Inside a robot's wrist this shaft takes the drive for the last axis from a belt pulley, through the hollow middle of another reducer, to a bevel pinion; it turns at up to 4,100 rpm with 1.6 N m at the peak. Along its axis from the wrist's centre sit a 10 x 19 x 5 bearing at 24 to 29 mm, the pinion (12 mm bore, 4 mm key) with its back at 44 and a shim of 0.5 behind it, a 12 mm lip seal at 84 to 89, a second such bearing at 90 to 95, held on the shaft and in the reducer's bore by retaining compound, and the pulley (10 mm bore, 3 mm key) at 97 to 110. The reducer's 19 mm bore surrounds it from 47 to 95, the pinion's side is greased, and the seal, outer bearing and pulley go on last, from the pulley's end; 20 shafts are needed a year.

The row of parts settles the steps. The shaft is 86 mm long and thickest in the middle, so everything slides on from one end or the other, and both bearings meet a shoulder. The 15 mm middle clears the 19 mm bore by 2 mm all round, and its inner end backs the shim.

The inner journal is 10.005 mm, for a press fit. The pulley's end is 9.98 mm, so the outer bearing and the pulley slide on after the wrist is closed. Between them a 12 mm land, hardened and ground, runs under the seal. The seal's lip has to climb 1 mm onto the land over its edge at 90 mm, and a square edge there can cut it. So that edge has a polished radius of 0.2 mm, which still leaves the outer bearing a flat shoulder out to 11.6 mm, and the seal goes on over a thin tapered sleeve slipped onto the pulley's end. The sleeve is 12 mm across where it meets the land, covers the key's empty seat too, and comes off before the bearing goes on.

I turn it from 42CrMo4 bar, which hardens well for the land. Strength is ample: with the 3 mm key's seat cut 1.8 mm deep, a core of 8.2 mm is left, and 16 × 1,600 / (π × 8.2³) = 15 MPa. The belt bends the shaft too: 1.6 N m on the pulley's 44.6 mm pitch circle is 72 N. Taking twice that for the belt's tension, 11 mm out from the bearing's middle, 32 × 144 × 11 / (π × 8.2³) = 29 MPa. Together they make √(29² + 3 × 15²) = 39 MPa, still little for this steel.

The part in OpenSCAD (millimetres):

```openscad
// Wrist cross shaft.

$fn = 96;
eps = 0.01;

SHIM = 0.5;  // behind each bevel gear: a pack picked from 0.1 to 1.0, in steps of 0.05, that sets backlash and tooth contact
TWIST_PINION_BORE = 12;
TWIST_PINION_BACK = 44;  // z runs out from the cone's apex
TWIST_PINION_KEY = 4;
BEARING_6800 = [10, 19, 5];
JOURNAL_FIT = 0.005;
CROSS_SEAL = [12, 19, 5];  // DIN 3760
SEAL_EDGE_R = 0.2;  // polished, where the seal's lip climbs onto its land; a tapered sleeve leads it over
PULLEY_W = 13;
LEAD_IN = 0.5;
KEY_RISE = [[3, 1.2], [4, 1.5], [5, 2], [6, 2.5], [8, 3]];  // DIN 6885 A, above the shaft
BELT_X = [82, 97];
PINION_ROOM = [53, 29];

JOURNAL_6800 = BEARING_6800[0] + JOURNAL_FIT;

CROSS_BEARINGS = [PINION_ROOM[1] - BEARING_6800[2], BELT_X[0] + PULLEY_W - BEARING_6800[2]];  // the shaft lies between them, with a shoulder on each
CROSS_SEAL_X = CROSS_BEARINGS[1] - 1 - CROSS_SEAL[2];
CROSS_SHAFT_END = BEARING_6800[0] - 0.02;  // the outer bearing and the pulley slide on
CROSS_SHAFT_TOP = BELT_X[1] + PULLEY_W;
PINION_SEAT = 11.98;
SHOULDER = 15;

// A turned profile (radius, z), with both ends chamfered
CROSS_SHAFT_PROFILE = [
    [0, CROSS_BEARINGS[0]],
    [JOURNAL_6800 / 2 - LEAD_IN, CROSS_BEARINGS[0]],
    [JOURNAL_6800 / 2, CROSS_BEARINGS[0] + LEAD_IN],
    [JOURNAL_6800 / 2, PINION_ROOM[1]],
    [PINION_SEAT / 2, PINION_ROOM[1]],
    [PINION_SEAT / 2, TWIST_PINION_BACK + SHIM],
    [SHOULDER / 2, TWIST_PINION_BACK + SHIM],
    [SHOULDER / 2, CROSS_SEAL_X - 2],
    [CROSS_SEAL[0] / 2, CROSS_SEAL_X - 2],
    for (a = [0 : 7.5 : 90])
        [CROSS_SEAL[0] / 2 - SEAL_EDGE_R * (1 - cos(a)),
         CROSS_BEARINGS[1] - SEAL_EDGE_R * (1 - sin(a))],
    [CROSS_SHAFT_END / 2, CROSS_BEARINGS[1]],
    [CROSS_SHAFT_END / 2, CROSS_SHAFT_TOP - LEAD_IN],
    [CROSS_SHAFT_END / 2 - LEAD_IN, CROSS_SHAFT_TOP],
    [0, CROSS_SHAFT_TOP]
];

module oblong(w, h, r) {
    offset(r = r)
        square([w - 2 * r, h - 2 * r], center = true);
}

// DIN 6885 A
module keyseat(shaft_d, width, length, z) {
    depth = width - lookup(width, KEY_RISE);
    translate([shaft_d / 2 - depth, 0, z])
        rotate([90, 0, 90])
            linear_extrude(depth + eps)
                oblong(width, length, width / 2 - 0.01);
}

difference() {
    rotate_extrude()
        polygon(CROSS_SHAFT_PROFILE);
    keyseat(TWIST_PINION_BORE, TWIST_PINION_KEY, 10, TWIST_PINION_BACK - 6.5);
    keyseat(BEARING_6800[0], 3, 10, BELT_X[1] + PULLEY_W / 2);
}
```
